One side of the plate carrier in a benchtop washer rides on two height-adjustable feet, so we need 3,000 a year. The other side runs on a rail, 136 mm away.

Each foot screws onto an M4 stud that reaches 14 mm down from the carrier's underside; a 3.2 mm high lock nut sits on the stud above it. The foot slides on a stainless strip, 13 mm wide, whose surface is 20 mm below the carrier's underside.

Adjustment must cover 1.5 mm up and down, and be fine enough to level the plate to 0.1 mm over 63 mm across the carrier. A foot bears up to 7 N while a plate is pressed in, and slides to and fro at 15 Hz, 1 mm either way, during shaking. Salt buffer and 70% ethanol get onto the strip, and nobody will grease it.

A round foot is the same at every angle, so it can be turned to any height and locked there. It is turned from acetal rod, which slides on stainless steel without grease and tolerates buffer and ethanol.

The foot is 14 mm high. Of the 20 mm under the carrier, 20 - 14 - 3.2 = 2.8 mm stays free above the nut, enough for 1.5 mm of upward adjustment. In the middle position the stud enters by 8 mm, and over the range by 6.5 to 9.5 mm, so the M4 thread is 10 mm deep.

Levelling to 0.1 mm over 63 mm means 0.1 x 136 / 63 = 0.22 mm at the foot. With a 0.7 mm pitch that is about a third of a turn, easy to set.

A diameter of 10 mm leaves 1.5 mm of strip on each side. The sliding end has a 1 mm chamfer and an 8 mm flat: 7 N / 50 mm² = 0.14 MPa.

The part in CadQuery (millimetres):

```python
"""Glide foot, drawn upside down: z = 0 seats under the lock nut, the end at z = 14 slides on the strip."""

import cadquery as cq

PITCH = {2: 0.4, 3: 0.5, 4: 0.7, 6: 1, 8: 1.25}  # metric coarse threads
GLIDE_D = 10
GLIDE_H = 14  # each foot turns on a stud and is locked by a nut: 1.5 mm either way levels the plate by 0.6 degrees


def tapped(d, depth):
    return (
        cq.Workplane("XY")
        .circle(d / 2)
        .extrude(depth)
        .union(cq.Workplane("XY").circle((d - PITCH[d]) / 2).extrude(depth + 2 * PITCH[d]))
    )


FOOT_TAP = (4, 10)

foot = (
    cq.Workplane("XY")
    .circle(GLIDE_D / 2)
    .extrude(GLIDE_H)
    .faces(">Z")
    .edges()
    .chamfer(1)
    .cut(tapped(*FOOT_TAP))
)

result = foot
```
